This is the right-hand wall of a wooden chest, 475 mm deep, from 24 to 500 mm above the floor. Neighbours, by height:

- Floor board, 24 to 45 mm, running under the wall, but notched for it over the rear 50 mm. Its front 50 mm is a separate sill that enters 6 mm.
- Shelf, 174 to 195 mm, entering 6 mm.
- Top, 479 to 500 mm, lying on the wall, with a notch 84 mm wide at mid-depth.
- Back, 6 mm thick, 38 to 485 mm, entering 6.5 mm.
- 8 x 36 mm pegs, 85 and 145 mm either side of mid-depth below, 85 and 200 mm above.
- Iron caps and tees, 1 mm thick, folded round the front and rear edges. Their 1.4 x 10 mm nails enter both faces 10.5 mm from the corner, at 34.5, 82, 137, 184.5, 232 and 442 mm in front and at 34.5, 82 and 446 mm behind. One more enters the outer face 58 mm from the front, at 184.5 mm.

A carrying loop of 8 mm square bar, 82 mm wide and 143 high overall, must sink into the outer face, level with the top. It slides up 75 mm until its feet lift a 12 mm square catch, 48 mm long, with 450 N. A cover over it, 2 mm thick, is held by four M4 T-nuts, 33 mm below the top, 24.5 and 49.5 mm either side of centre. Three of the same nails also hold it to this wall: two 139.5 mm below the top, 51 mm either side of centre, and one from above at mid-depth, 14.5 mm in from the outer face.

120 a year; moisture 8 to 12%.

The wall is cedar, 21 mm thick, glued up with upright grain so that it swells in depth with the boards it joins. A CNC router cuts the joints.

A middle finger fills the top's notch. The loop's well can then run out at the top through upright grain. The well is 84 mm wide, 143 high and 9 deep, which leaves 12 mm behind it. Inside it stands a block, 64 x 27 mm, with the catch's seat below. The catch presses on end grain with 450 / (48 x 12) = 0.8 MPa.

Below, two 50 mm fingers reach down in front of and behind the floor board; the front one is housed for the sill. Housings are 6 mm deep, under a third of the thickness. The rebate for the back runs out above, under the top. Below, it stops short of the wall's foot, 3.5 mm past the panel's corner, to clear the cutter's radius. T-nut flanges are sunk 1.5 mm, so that they don't stand out inside the chest.

The model, in FreeCAD:

```python
"""Right end. Its inner face is x = 0; heights count from the floor."""

import FreeCAD as App
import Part
from FreeCAD import Vector

DEPTH, HEIGHT, BOARD = 475, 500, 21
BASE_H, SHELF_TOP = 24, 195
EASE = 1.5  # outer edges
FIT, CORNER_R = 0.2, 3.5  # play in glued joints, radius of routed corners
HOUSING, REBATE, PLY = 6, 7, 6  # depth of housings and of the back's rebate, thickness of plywood
OUTER_FINGER = 50  # the ends' lower fingers, at the corner caps, and the sill between the front ones
CASE_PEG_D, CASE_PEG_L, PEG_ROOM = 8, 36, 2  # wooden pegs and the room under their tips
LOW_PEG_YS, TOP_PEG_YS, TOP_PEG_IN = (-145, -85, 85, 145), (-200, -85, 85, 200), 15  # blind in the top
FRONT, REAR = -DEPTH / 2, DEPTH / 2 - PLY
FLOOR, SHELF_Z, CEILING = BASE_H + BOARD, SHELF_TOP - BOARD, HEIGHT - BOARD
RAIL_Z = SHELF_Z + BOARD / 2
PLAY = 1
SHEET = 1
LEG = 66
REAR_LEG = 62  # the top's rear caps are smaller
NAIL_PILOT = 1
NAIL_L = 10
NAIL_FROM_END = 8
NAIL_IN, NAIL_OUT = BOARD / 2, LEG - NAIL_FROM_END
NAIL_PITCH = NAIL_OUT - NAIL_IN
END_NAIL_IN, END_NAIL_PITCH = 14.5, 51
WELL_W, WELL_DEPTH, END_SHEET, END_STRAP_H = 84, 9, 2, 150
LOOP_BAR = 8
LOOP_R = 13
LOOP_H = 135
CATCH_BAR, BLOCK_H = 12, 27  # the loop's feet rise against an iron catch, which bears on a block left in the well
END_SCREW_Z = 33
BESIDE_LEG = 12.5
TEE_NUT_D = 15
BARREL_D = 5.5
TEE_NUT_SINK = 1.5
LOOP_W, WELL_H = WELL_W - LOOP_BAR - 2 * PLAY, LOOP_H + LOOP_BAR
CATCH_L = LOOP_W - 2 * LOOP_R
FINGER_Y = DEPTH / 2 - OUTER_FINGER

X, Y, Z = Vector(1, 0, 0), Vector(0, 1, 0), Vector(0, 0, 1)

# Nail heights along the front and rear edges
LOWER_CAP_ZS = [BASE_H + NAIL_IN, BASE_H + NAIL_OUT]
CORNER_TEE_ZS = [RAIL_Z + k * NAIL_PITCH for k in (-1, 0, 1)]
FRONT_NAIL_ZS = LOWER_CAP_ZS + CORNER_TEE_ZS + [HEIGHT - NAIL_OUT]
REAR_NAIL_ZS = LOWER_CAP_ZS + [HEIGHT - (REAR_LEG - NAIL_FROM_END)]


def notch(a, b, shoulder, way):
    """Finger notch between two seams, from the shoulder up (way 1) or down (-1), with relieved corners."""
    a, b = a - FIT / 4, b + FIT / 4

    def point(y, rise):
        return Vector(0, y, shoulder + way * rise)

    outline = Part.Wire([
        Part.LineSegment(point(a, 0), point(b, 0)).toShape(),
        Part.Arc(point(b, 0), point(b + CORNER_R, CORNER_R), point(b, 2 * CORNER_R)).toShape(),
        Part.LineSegment(point(b, 2 * CORNER_R), point(b, BOARD)).toShape(),
        Part.LineSegment(point(b, BOARD), point(a, BOARD)).toShape(),
        Part.LineSegment(point(a, BOARD), point(a, 2 * CORNER_R)).toShape(),
        Part.Arc(point(a, 2 * CORNER_R), point(a - CORNER_R, CORNER_R), point(a, 0)).toShape(),
    ])
    return Part.Face(outline).extrude(X * BOARD)


def rounded(x, y, z, width, height, radius, depth):
    """Block with rounded corners, centred on y and z, reaching from x by the depth."""
    corner = Vector(min(x, x + depth), y - width / 2, z - height / 2)
    block = Part.makeBox(abs(depth), width, height, corner)
    return block.makeFillet(radius, [e for e in block.Edges if e.BoundBox.XLength > abs(depth) / 2])


end = Part.makeBox(BOARD, DEPTH, HEIGHT - BASE_H, Vector(0, FRONT, BASE_H))
end = end.makeFillet(EASE, [e for e in end.Edges
                            if e.BoundBox.XMin > BOARD / 2 and e.BoundBox.ZLength > BOARD])
end = end.cut(notch(FRONT, -WELL_W / 2, CEILING, 1))
end = end.cut(notch(WELL_W / 2, -FRONT, CEILING, 1))
end = end.cut(notch(-FINGER_Y, FINGER_Y, FLOOR, -1))
end = end.cut(Part.makeBox(2 * HOUSING, DEPTH, BOARD + FIT,
                           Vector(-HOUSING, FRONT, RAIL_Z - (BOARD + FIT) / 2)))

# housing for the sill
end = end.cut(Part.makeBox(2 * HOUSING, DEPTH, BOARD, Vector(-HOUSING, FRONT - DEPTH / 2, BASE_H)))

# stopped rebate for the back
middle = (HEIGHT + BASE_H) / 2
end = end.cut(rounded(0, REAR + BOARD / 2, middle,
                      BOARD, CEILING - FLOOR + 2 * (REBATE + CORNER_R), CORNER_R, REBATE))

# well for the loop, round the block
block = rounded(BOARD, 0, CEILING - BLOCK_H / 2, LOOP_W - LOOP_BAR - 2 * PLAY, BLOCK_H, CORNER_R, -WELL_DEPTH)
end = end.cut(rounded(BOARD, 0, HEIGHT, WELL_W, 2 * WELL_H, LOOP_R, -WELL_DEPTH).cut(block))
end = end.cut(rounded(BOARD, 0, CEILING - BLOCK_H - (CATCH_BAR + FIT) / 2,
                      CATCH_L + 2 * CORNER_R, CATCH_BAR + FIT, CORNER_R, -CATCH_BAR))

# tee nuts, from the inner face
for y in [i * LOOP_W / 2 + j * BESIDE_LEG for i in (-1, 1) for j in (-1, 1)]:
    spot = Vector(0, y, HEIGHT - END_SCREW_Z)
    end = end.cut(Part.makeCylinder(BARREL_D / 2, BOARD + PLAY, spot, X))
    end = end.cut(Part.makeCylinder((TEE_NUT_D + PLAY) / 2, TEE_NUT_SINK, spot, X))

# wooden pegs
low_pegs = [Part.makeCylinder(CASE_PEG_D / 2, CASE_PEG_L + PEG_ROOM, Vector(BOARD / 2, y, BASE_H), Z)
            for y in LOW_PEG_YS]
top_pegs = [Part.makeCylinder(CASE_PEG_D / 2, CASE_PEG_L + PEG_ROOM,
                              Vector(BOARD / 2, y, CEILING + TOP_PEG_IN), -Z)
            for y in TOP_PEG_YS]
end = end.cut(low_pegs).cut(top_pegs)


def pilots(spots, way):
    """Pilot holes for nails with their heads at those spots."""
    return [Part.makeCylinder(NAIL_PILOT / 2, NAIL_L, spot, way) for spot in spots]


outer_nails = ([(FRONT + NAIL_IN, z) for z in FRONT_NAIL_ZS]
               + [(-FRONT - NAIL_IN, z) for z in REAR_NAIL_ZS]
               + [(FRONT + NAIL_OUT, RAIL_Z)])
strap_nails = [(k * END_NAIL_PITCH, HEIGHT + NAIL_IN - END_STRAP_H) for k in (-1, 1)]

end = end.cut(pilots([Vector(BOARD + SHEET, y, z) for y, z in outer_nails], -X))
end = end.cut(pilots([Vector(BOARD + END_SHEET, y, z) for y, z in strap_nails], -X))
end = end.cut(pilots([Vector(BOARD - NAIL_IN, FRONT - SHEET, z) for z in FRONT_NAIL_ZS], Y))
end = end.cut(pilots([Vector(BOARD - NAIL_IN, -FRONT + SHEET, z) for z in REAR_NAIL_ZS], -Y))
end = end.cut(pilots([Vector(BOARD - END_NAIL_IN, 0, HEIGHT + END_SHEET)], -Z))

result = end.removeSplitter()
Part.show(result)
```
